This shaft holds the cable end of a motorized conveyor roller on its rail, carries the standing motor cartridge inside the turning tube, and lets the 4.8 mm cable in. Inward from the rail's face it takes a pressed-on spacer from 0.2 to 4.9 mm, a 6002 bearing (15 x 32 x 9 mm) from 6 to 15 mm with a DIN 471 circlip outside it, and from 28 mm the cartridge's 9 mm hub, with a 14.5 mm hexagonal hole, under a 7 mm M14 x 1.5 nut at 25 Nm; outward it passes a hexagonal hole of 11.5 to 11.8 mm across flats and takes an M12 x 1 nut at 20 Nm. It sees 300 N at the bearing, 3.5 Nm of drive reaction, wet wiping and a 100 N cable pull on a grommet 8.5 mm across and 11 mm long, with a 10 mm flange; 50,000 are needed a year.

The shaft must clamp to the rail, resist torque and still be hollow. It is turned from stainless 303, which cuts freely and stands wet wiping; the two hexagons are milled afterwards.

- **Rail end:** an 11 mm hexagon with M12 x 1 on its corners. The thread trims them to a 6.0 mm radius, while the largest hole's flats lie at 5.9 mm, so the clamp must hold the torque. The nut gives 20 / (0.2 × 0.012) = 8.3 kN, and friction at the shoulder 8.3 kN × 0.15 × 6.8 mm = 8.5 Nm.
- **Bore:** 6 mm passes the cable. Over the 10.8 mm thread core it leaves 63 mm²: 132 MPa from the clamp, plus 300 × 10.5 / 111 = 28 MPa in bending.
- **Inner end:** the 14.4 mm hexagon is larger than the M14 thread, so the hub slides over the thread. It is 6 mm long, so the nut meets the 9 mm hub first.
- **Grommet seat:** 8 mm across, which squeezes the rubber and leaves an end face for its flange.

The model, in FreeCAD:

```python
"""Fixed shaft, along z, which points inward. z = 0 is the bearing's outer face, 6 mm inward from the rail's face."""

import math

import FreeCAD as App
import Part
from FreeCAD import Vector

SEAL_L = 5
STAND_OFF = 1
BIG = (15, 32, 9, 20.4)
SLIP = 0.012
AXLE_D = BIG[0] - SLIP
COLLAR_D = 19
THREAD_D = 12
STUB_AF = 11
STUB_L = 15
INNER_AF = 14.4
INNER_HEX_L = 6
INNER_D = 14
CABLE_BORE = 6
GROMMET_D = 8
GROMMET_SEAT = 11.5
INNER_NUT_L = 7
CLIP_D, CLIP_W = 14.3, 1.1  # DIN 471 groove
HOLDER_HUB = 9
X_SHOULDER = -SEAL_L - STAND_OFF
X_TIP = X_SHOULDER - STUB_L
X_HOLDER = 22
X_THREAD = X_HOLDER + INNER_HEX_L
X_INNER_TIP = X_HOLDER + HOLDER_HUB + INNER_NUT_L + 2


def section(*points):
    """Half section of a round piece, from (radius, z) corners."""
    corners = [Vector(r, 0, z) for r, z in points]
    return Part.Face(Part.makePolygon(corners + corners[:1]))


def sleeve(outside, bore, length):
    return Part.makeCylinder(outside / 2, length).cut(Part.makeCylinder(bore / 2, length))


def hexagon(af, length):
    r = af / 2 / math.cos(math.pi / 6)
    corners = [Vector(r * math.cos(i * math.pi / 3), r * math.sin(i * math.pi / 3), 0) for i in range(6)]
    return Part.Face(Part.makePolygon(corners + corners[:1])).extrude(Vector(0, 0, length))


def fixed_shaft_outline():
    r, axle, collar, inner = THREAD_D / 2, AXLE_D / 2, COLLAR_D / 2, INNER_D / 2
    return [(r - 0.8, X_TIP), (r, X_TIP + 0.8), (r, X_SHOULDER), (axle - 0.1, X_SHOULDER), (axle, X_SHOULDER + 0.4), (axle, BIG[2]),
            (collar, BIG[2]), (collar, X_THREAD), (inner, X_THREAD), (inner, X_INNER_TIP - 1), (inner - 1, X_INNER_TIP)]


bore, seat, floor = CABLE_BORE / 2, GROMMET_D / 2, X_INNER_TIP - GROMMET_SEAT
profile = section(*fixed_shaft_outline(), (seat, X_INNER_TIP), (seat, floor), (bore, floor), (bore, X_TIP + 0.6), (bore + 0.6, X_TIP))
shaft = profile.revolve(Vector(0, 0, 0), Vector(0, 0, 1), 360)
shaft = shaft.cut(sleeve(COLLAR_D, CLIP_D, CLIP_W).translated(Vector(0, 0, -CLIP_W)))
for af, low, high in ((STUB_AF, X_TIP, X_SHOULDER), (INNER_AF, X_HOLDER, X_THREAD)):
    waste = Part.makeCylinder(COLLAR_D, high - low).cut(hexagon(af, high - low))
    shaft = shaft.cut(waste.translated(Vector(0, 0, low)))

result = shaft.removeSplitter()
Part.show(result)
```
